Left side of the hull of an 87 kg tracked robot that is hosed down. Datum: the floor under the front axle; x forward, y left, z up; mm.

- Joins watertight to the edge, at y = 103, of a 3 mm aluminium floor sheet. The sheet's outer face runs through (x, z) = (92, 150), (92, 72), (55, 28), (−455, 28), (−492, 72), (−492, 150), (−456, 186), (−434, 186), with bends of 7 outside radius. From (92, 150) a lid slopes back to (56, 186), and the wall ends flush with it.
- Two gearboxes at (0, 115) and (−400, 115): 97 spigot, six M5 on a 110 circle, clamping from y = 110 to 115. Each passes 320 N m.
- Track motor at (−95.25, 115), face at y = 110, four M6 on a 48 square.
- Lids on top at z = 186: M5 at y = 109, x = 36, −4, −44, −84, −108, −191, −274, −357, −440.
- Tray inside: M5 at (−135, 177), (−255, 177). Tool rack outside: M5 at (−219 ± 9, 178). Accessories at the front edge: two M3.
- Seals at the outer face: an O-ring round each gearbox, outside its screws, and a sealing ring under the head of each motor and tray screw.
- 100 a year.

The wall has to be weldable to the floor sheet, stiff round two gearboxes, and thick enough on top for threads. I mill it from 12 mm 6061-T6 plate, which welds well and needs no tool at 100 a year.

A pocket 7 mm deep from the inner face leaves a 5 mm web, exactly the y = 110 to 115 that gearboxes and motor ask for. At 320 N m each of the six screws takes 320 / (6 × 0.055) = 970 N, about 39 MPa on the web. Between rear gearbox and track motor nothing bolts on, so the web drops to 3 mm there.

An 8 mm rim keeps the full 12 mm and gives the weld its land. Along the top the rim grows to 16 mm, which holds the lids' M5 threads, 11 deep, and the cross screws of tray and rack. The motor's M6 screws are countersunk, so they stay flush beside the moving track. Two M3 threads in the front edge take accessories.

CAD program (CadQuery, mm):

```python
"""Left wall."""

import math
import cadquery as cq

AXLE_Z, WHEELBASE = 115, 400
NOSE_X, FLOOR_Z, CHIN_Z, BROW_Z, WALL_TOP = 92, 28, 72, 150, 186
CHIN_X, TAIL_X = 55, -WHEELBASE - NOSE_X
WALL_Y, WALL_SEAT = (103, 115), 110
WALL_BAY, WALL_BAY_T = (-325, -140, 36, 170), 3  # the web is thinner between the rear gearbox and the track motor
WALL_FRONT_SCREWS = [(y, z) for y in (-107, 107) for z in (100, 126)]
BELLY_T = 3
BELLY_BEND = 4
BASE_SCREWS = [(x, y) for x in (36, -4, -44, -84) for y in (-109, 109)]
DECK_SCREWS = [(x, y) for x in (-108, -191, -274, -357, -440) for y in (-109, 109)]
TRAY_SCREWS = [(-135, 177), (-255, 177)]
TOWER_X = -219
LEG_SCREWS = [(-9, 178), (9, 178)]
GEARBOX_BORE = 97
GEARBOX_PCD = 110
CHAIN_PITCH = 9.525
CHAIN_SPANS = (10, 32)  # pitches from the motor to the front and to the rear axle
TRACK_MOTOR_X = -CHAIN_SPANS[0] * CHAIN_PITCH
TRACK_MOTOR_SCREWS = [(a, b) for a in (-24, 24) for b in (-24, 24)]
PITCH = {3: 0.5, 5: 0.8}
CLEAR = {5: 5.5, 6: 6.6}


def ring(pcd, count):
    """The places on a bolt circle."""
    angles = [2 * math.pi * k / count for k in range(count)]
    return [(pcd / 2 * math.cos(a), pcd / 2 * math.sin(a)) for a in angles]


def about(centres, spots):
    """A hole pattern repeated at each centre."""
    return [(cx + x, cy + y) for cx, cy in centres for x, y in spots]


def zx(spots):
    """Spots (x, z) in the order of the ZX plane."""
    return [(z, x) for x, z in spots]


def tapped(body, plane, spots, m, depth):
    """A blind thread, and the drill's run-out below it."""
    return (
        body.copyWorkplane(plane)
        .pushPoints(spots)
        .cboreHole(m - PITCH[m], m, depth, depth + 2 * PITCH[m])
    )


def countersunk(body, plane, spots, m):
    return body.copyWorkplane(plane).pushPoints(spots).cskHole(CLEAR[m], 2.24 * m, 90)


HULL_OUTLINE = [(NOSE_X - WALL_TOP + BROW_Z, WALL_TOP), (NOSE_X, BROW_Z), (NOSE_X, CHIN_Z), (CHIN_X, FLOOR_Z),
                (-WHEELBASE - CHIN_X, FLOOR_Z), (TAIL_X, CHIN_Z), (TAIL_X, BROW_Z), (TAIL_X + WALL_TOP - BROW_Z, WALL_TOP)]
AXLES = [(0, AXLE_Z), (-WHEELBASE, AXLE_Z)]


def inset(line, depth):
    """The corners of an open line, moved to its left by depth."""
    up = cq.Vector(0, 0, 1)
    ways = [up.cross(cq.Vector(*b) - cq.Vector(*a)).normalized() for a, b in zip(line, line[1:])]
    shifts = [(u + v) * (1 / (1 + u.dot(v))) for u, v in zip(ways[:1] + ways, ways + ways[-1:])]
    return [(x + depth * s.x, y + depth * s.y) for (x, y), s in zip(line, shifts)]


y0, y1, floor = WALL_Y[0], WALL_Y[1], WALL_SEAT

wall = (
    cq.Workplane("XZ", origin=(0, y1, 0))
    .polyline(HULL_OUTLINE)
    .close()
    .extrude(y1 - y0)
    .edges("|Y and (not >Z)")
    .fillet(BELLY_BEND + BELLY_T)
)

pocket = (
    cq.Workplane("XZ", origin=(0, floor, 0))
    .polyline([(x, min(z, WALL_TOP - 16)) for x, z in inset(HULL_OUTLINE, -8)])
    .close()
    .extrude(floor - y0)
    .edges("|Y")
    .fillet(9)
)

bay_x0, bay_x1, bay_z0, bay_z1 = WALL_BAY
bay = (
    cq.Workplane("XZ", origin=((bay_x0 + bay_x1) / 2, y1 - WALL_BAY_T, (bay_z0 + bay_z1) / 2))
    .rect(bay_x1 - bay_x0, bay_z1 - bay_z0)
    .extrude(y1 - WALL_BAY_T - floor)
    .edges("|Y")
    .fillet(12)
)

wall = wall.cut(pocket).cut(bay)

front = cq.Workplane("YZ", origin=(NOSE_X, 0, 0))
top = cq.Workplane("XY", origin=(0, 0, WALL_TOP))
outside = cq.Workplane("ZX", origin=(0, y1, 0))

wall = tapped(wall, front, [p for p in WALL_FRONT_SCREWS if p[0] > 0], 3, 6)
wall = wall.copyWorkplane(outside).pushPoints(zx(AXLES)).hole(GEARBOX_BORE + 0.4)
wall = wall.copyWorkplane(outside).pushPoints(zx(about(AXLES, ring(GEARBOX_PCD, 6)))).hole(CLEAR[5])
wall = countersunk(wall, outside, zx(about([(TRACK_MOTOR_X, AXLE_Z)], TRACK_MOTOR_SCREWS)), 6)
wall = tapped(wall, top, [p for p in BASE_SCREWS + DECK_SCREWS if p[1] > 0], 5, 11)
wall = tapped(wall, outside, zx(about([(TOWER_X, 0)], LEG_SCREWS)), 5, 8.5)
wall = countersunk(wall, outside, zx(TRAY_SCREWS), 5)

result = wall
```
